A robot's thumb moves on two crossed axes. This piece links them: it swings on the first and carries the motor of the second.

Origin: centre of the swing drive's wheel; x toward the fingers, y toward the back of the hand, z up the thumb.
- The swing axis is x, with 90° of travel from upright toward -y. Its gearbox fills x ±4.5 within a radius of 7.5, and runs on 15 mm wide down into the palm. A 3 mm square steel key, 15.6 mm long, turns in its middle.
- The bend axis is parallel to y at x 16.5, z 40. Its drive is 9 mm thick in y. The gearbox is 15 mm wide and reaches 16 mm down from the axis; the 12 mm wide motor reaches 40 mm down.
- The thumb's root turns within 8 mm of the bend axis.
- The palm's recess runs from the palm's edge at x -10, where it is open, to x 28, with its floor 8.8 mm below the origin and its wall 8.6 mm behind. A window in that wall, x 8 to 19 and z -2 to 6, takes the bend motor's lead.

Each drive gives 0.5 N m at most. The motor's lead leaves toward the back. Needed: 110 a year, for outdoor use.

The piece is a fork at the bottom and a motor sleeve beside it, with a slot and a deep pocket at right angles. Sintered PA12 gives both without tools.

The foot is rounded to 8 mm about the swing axis, so it turns through 90° with 0.6 mm to the palm's wall and 0.8 mm to its floor. A 9.6 mm slot straddles the gearbox with 0.3 mm on each side.

The key is glued into square holes on both sides of the slot, 3 mm long each. At 0.5 N m the pressure is about 3 x 500 / (6 x 3²) = 28 MPa. PA12 yields at roughly 45, so this is the most loaded spot. The holes are 3.2 mm square, because the key's own 3 mm would leave no room for the glue or for the scatter of sintering. The glue has to fill the 0.1 mm on each side, or the key rocks by up to 4° each way.

The bend drive slides in from above and is glued, with 0.1 mm of play. The thinnest wall beside it is 2.1 mm. The body stops 8.6 mm below the bend axis, which leaves 0.6 mm to the thumb's root.

A 4 mm hole lets the lead out at the back, near the swing axis, where it moves least.

The part in CadQuery (millimetres):

```python
"""Left thumb base. Swings on the palm's drive, and holds the drive that bends the thumb.

The origin here is the wrist's centre; the centre of the swing drive's wheel lies at (41, -15, 6).
"""

import cadquery as cq

FINGER_W = 15.6
KEY = 3
KEY_HOLE = KEY + 0.2  # room for the glue and for the scatter of sintering
GEARBOX_W, GEARBOX_R, GEARBOX_L, GEARMOTOR_L = 9, 7.5, 16, 40
THUMB_SWING = (41, -15, 6)
THUMB_BEND = (16.5, 40)


def block(x, y, z, at):
    """A box from and to along each axis."""
    size = [v[1] - v[0] for v in (x, y, z)]
    return cq.Workplane().box(*size, centered=False).translate((x[0], y[0], z[0])).translate(at)


LANE = (GEARBOX_W / 2, GEARBOX_W / 2 + 1.7)
FORK_GAP = (-GEARBOX_W / 2 - 0.3, LANE[1])
THUMB_AT = (THUMB_SWING[0] + THUMB_BEND[0], THUMB_SWING[1], THUMB_SWING[2] + THUMB_BEND[1])


def gearmotor_room(at, play):
    half = GEARBOX_W / 2 + play
    gearbox = block((-GEARBOX_R - play, GEARBOX_R + play), (-half, half), (-GEARBOX_L - play, 9), at)
    motor = block((-6 - play, 6 + play), (-half, half), (-GEARMOTOR_L - 1, 0), at)
    return gearbox.union(motor)


x, y, z = THUMB_SWING
top = z + THUMB_BEND[1] - 8.6

outline = (
    cq.Workplane("XZ")
    .polyline([(x - 8, z + 12), (x - 8, z - 9), (x + 28, z - 9), (x + 28, z + 32), (x + 2, z + 32)])
    .radiusArc((x - 8, z + 12), -40)
    .close()
    .extrude(30)
)

base = (
    cq.Workplane("YZ", origin=(x - FINGER_W / 2, 0, 0))
    .moveTo(y - 8, top)
    .lineTo(y - 8, z)
    .threePointArc((y, z - 8), (y + 8, z))
    .lineTo(y + 8, top)
    .close()
    .extrude(THUMB_BEND[0] + 17.5)
    .intersect(outline)
    .cut(block((FORK_GAP[0], -FORK_GAP[0]), (-9, 9), (-9, 8.2), THUMB_SWING))
    .cut(cq.Workplane().box(FINGER_W, KEY_HOLE, KEY_HOLE).translate(THUMB_SWING))
    .cut(gearmotor_room(THUMB_AT, 0.1))
    .cut(cq.Workplane("XZ", origin=(x + THUMB_BEND[0], y, z + 2)).circle(4 / 2).extrude(-10))
)

result = base
```
